We need the moving half of a lamp's hinge, which carries the arm. Datum is the centre of the hinge's 22 mm ball, with the arm level; angles run from the arm's rear end upward.

- The arm is a 10 mm steel tube, its axis 18 mm above the centre and square to the pivot. It must be fixed for good.
- A 1 mm friction washer lies on the centre plane; this part bears on its outer face.
- The fixed half-ball has a lug 5 mm wide, round-ended, on a 6.8 mm radius. It reaches 2.7 mm past the centre plane. It must stop the arm after 50° of swing: its end centres then lie at 145° and 165° at one stop, at 195° and 215° at the other.
- An M6 pivot screw reaches 6.4 mm past the centre plane, with a 4 mm set screw behind it.

Loads are 800 N along the pivot and 3 N m about it. Indoor use, 3,000 a year.

I braze the tube into a saddle, because a clamp would add screws to a visible joint. That settles S355 steel: brazing would soften brass.

The neck is 14 mm across and ends 16.5 mm above the centre. The saddle is 3.5 mm deep and wraps about 145° of the tube, with a 0.05 mm gap for the braze.

The friction face is 0.5 mm off the centre plane. The stop groove is 5.4 mm wide and 2.6 mm deep, so the lug, which enters 2.2 mm, never touches its floor. The groove's end centres lie at 146.7° and 213.3°; with 0.2 mm of play around the lug, this gives the 50°.

The M6 thread runs right through, for the pivot screw and the set screw behind it. The neck is cut back to 11.3 mm from the pivot, which lets the fixed half-ball pass. Ball and neck are turned, the rest is milled.

The model, in CadQuery:

```python
"""Knuckle top. The moving right half of the ball; its neck is a saddle for the arm."""

import cadquery as cq
import math

ARM_LEAN = 30                      # the arm's tail rises at this angle
ARM_BACK, ARM_FORWARD = 10, 40
KNUCKLE_R = 11
NECK_D = 14
TOP_H = 16.5
LAP_R = 11.3                       # each neck clears the other half by this radius
ARM_RISE, BRAZE_GAP = 18, 0.05
FRICTION_T = 1
PIVOT_D = 6
LUG_AT = 6.8
LUG_W = 5
LUG_FROM = 155
LUG_SWEEP = 20
GROOVE_W, GROOVE_DEPTH = 5.4, 2.6
GROOVE_PLAY = math.degrees((GROOVE_W - LUG_W) / 2 / LUG_AT)
GROOVE_FROM = LUG_FROM + ARM_LEAN - ARM_FORWARD + GROOVE_PLAY
GROOVE_SWEEP = LUG_SWEEP + ARM_FORWARD + ARM_BACK - 2 * GROOVE_PLAY
TUBE_D = 10


def polar(radius, angle):
    return (radius * math.cos(math.radians(angle)), radius * math.sin(math.radians(angle)))


def arc_slot(plane, start, sweep, width):
    """Outline of the knuckle's lug, or of a way for it."""
    inner, outer = LUG_AT - width / 2, LUG_AT + width / 2
    middle, end = start + sweep / 2, start + sweep
    return (
        plane.moveTo(*polar(inner, start))
        .threePointArc(polar(inner, middle), polar(inner, end))
        .tangentArcPoint(polar(outer, end), relative=False)
        .threePointArc(polar(outer, middle), polar(outer, start))
        .tangentArcPoint(polar(inner, start), relative=False)
        .close()
    )


face = cq.Workplane("YZ", origin=(FRICTION_T / 2, 0, 0))

ball = cq.Workplane("XY").sphere(KNUCKLE_R).rotate((0, 0, 0), (0, 0, 1), 180)
neck = cq.Workplane("XY").circle(NECK_D / 2).extrude(TOP_H)
lap = face.circle(LAP_R).extrude(-LAP_R - 1)
groove = arc_slot(face, GROOVE_FROM, GROOVE_SWEEP, GROOVE_W).extrude(GROOVE_DEPTH)
pivot = face.circle(PIVOT_D / 2).extrude(2 * KNUCKLE_R, both=True)
tube = (
    cq.Workplane("XZ", origin=(0, 0, ARM_RISE))
    .circle(TUBE_D / 2 + BRAZE_GAP)
    .extrude(2 * KNUCKLE_R, both=True)
)

result = ball.union(neck).cut(lap).cut(groove).cut(pivot).cut(tube)
```
